Operators will drive this tracked mower into trees. It needs a bumper that protects the front, corners included.

Take the centre line and the flat front face of the frame as datum. The frame offers four M10 threads at x = ±209 and ±251, 304 mm above the floor. Its face is solid out to x = ±297. The tracks reach out to ±455 and their fronts, which are rounded only as seen from the side, stand 3 mm ahead of the frame's face, so the bumper should cover that width without catching on trunks.

With all its grip the mower pushes with 1,200 N, which may come anywhere along the straight front. It lives outdoors and gets scraped. 600 a year.

A single bent tube has no joints to catch on bark. I use S235 box tube, 38.1 tall, 19.05 deep and 3 mm thick, lying flat against the frame, so that a push in the middle goes straight through.

The ends are the weak place. The straight part runs to x = 415, 118 mm beyond the frame's support: 1,200 × 0.118 = 142 N m on about 1,560 mm³, or 91 MPa.

From there each end bends back by 120 degrees on a 50 mm radius and runs on for 30 mm. Over its outer faces the bumper is 949 mm wide, and it protects the tracks' corners: at the tread's edge at x = 450 it still stands 4.7 mm ahead of their fronts. With a straight part to x = 362 and bends of 80 mm radius it would be only as wide as the tracks. Beyond x = 413 it would fall behind their fronts, by 57 mm at the tread's edge, and there a trunk, thin or thick, could touch the track first. With bends of only 80 degrees its ends would stand 24 mm outside the tracks and hook trunks in reverse; at 120 degrees they come back to x = 452, inside the tracks' edge.

Bolts would crush the hollow tube. So the rear wall has 11 mm holes for the M10 bolts, and the front wall 14.5 mm holes that admit a spacer tube round each bolt. It is powder-coated.

The model, in FreeCAD:

```python
"""Bumper. The origin is in the middle of the tube, on the centre line, 9.5 mm ahead of the frame's face and 304 mm above the floor; +y points to the rear."""

import math

import FreeCAD as App
import Part
from FreeCAD import Vector

M10_HOLE = 11
TUBE = 38.1
BUMPER_T = 19.05
BUMPER_WALL = 3
BUMPER_CORNER = 4.5
BUMPER_HALF, BUMPER_R, BUMPER_ANGLE, BUMPER_TAIL, BUMPER_BOLTS = 415, 50, 120, 30, (-251, -209, 209, 251)  # the bends start so far out to cover the tracks' corners
CRUSH_HOLE = 14.5
X = Vector(1, 0, 0)
Y = Vector(0, 1, 0)
Z = Vector(0, 0, 1)


def holes(shape, starts, way, d, length):
    return shape.cut([Part.makeCylinder(d / 2, length, p, way) for p in starts])


def rounded_rectangle(width, height, radius):
    """A face in the YZ plane, with its width along y."""
    arcs = []
    for i, (y, z) in enumerate([(1, 1), (-1, 1), (-1, -1), (1, -1)]):
        centre = Vector(0, y * (width / 2 - radius), z * (height / 2 - radius))
        angles = [math.radians(90 * i + a) for a in (0, 45, 90)]
        arcs.append([centre + Vector(0, radius * math.cos(a), radius * math.sin(a)) for a in angles])
    edges = []
    for i, points in enumerate(arcs):
        edges.append(Part.Arc(*points).toShape())
        edges.append(Part.LineSegment(points[2], arcs[(i + 1) % 4][0]).toShape())
    return Part.Face(Part.Wire(edges))


def flat_tube(wall, corner):
    outside = rounded_rectangle(BUMPER_T, TUBE, corner)
    inside = rounded_rectangle(BUMPER_T - 2 * wall, TUBE - 2 * wall, corner - wall)
    return outside.cut(inside).Faces[0]


section = flat_tube(BUMPER_WALL, BUMPER_CORNER).translated(Vector(BUMPER_HALF, 0, 0))
middle = section.extrude(X * (-2 * BUMPER_HALF))

bend_centre = Vector(BUMPER_HALF, BUMPER_R, 0)
corner = section.revolve(bend_centre, Z, BUMPER_ANGLE)

angle = math.radians(BUMPER_ANGLE)
tail_way = Vector(math.cos(angle), math.sin(angle), 0)
tail = section.rotated(bend_centre, Z, BUMPER_ANGLE).extrude(tail_way * BUMPER_TAIL)

mirrored = [s.mirror(Vector(0, 0, 0), X) for s in (corner, tail)]
bumper = middle.multiFuse([corner, tail] + mirrored).removeSplitter()

bolts = [Vector(x, 0, 0) for x in BUMPER_BOLTS]
bumper = holes(bumper, bolts, Y, M10_HOLE, BUMPER_T)
bumper = holes(bumper, bolts, -Y, CRUSH_HOLE, BUMPER_T)

result = bumper
Part.show(result)
```
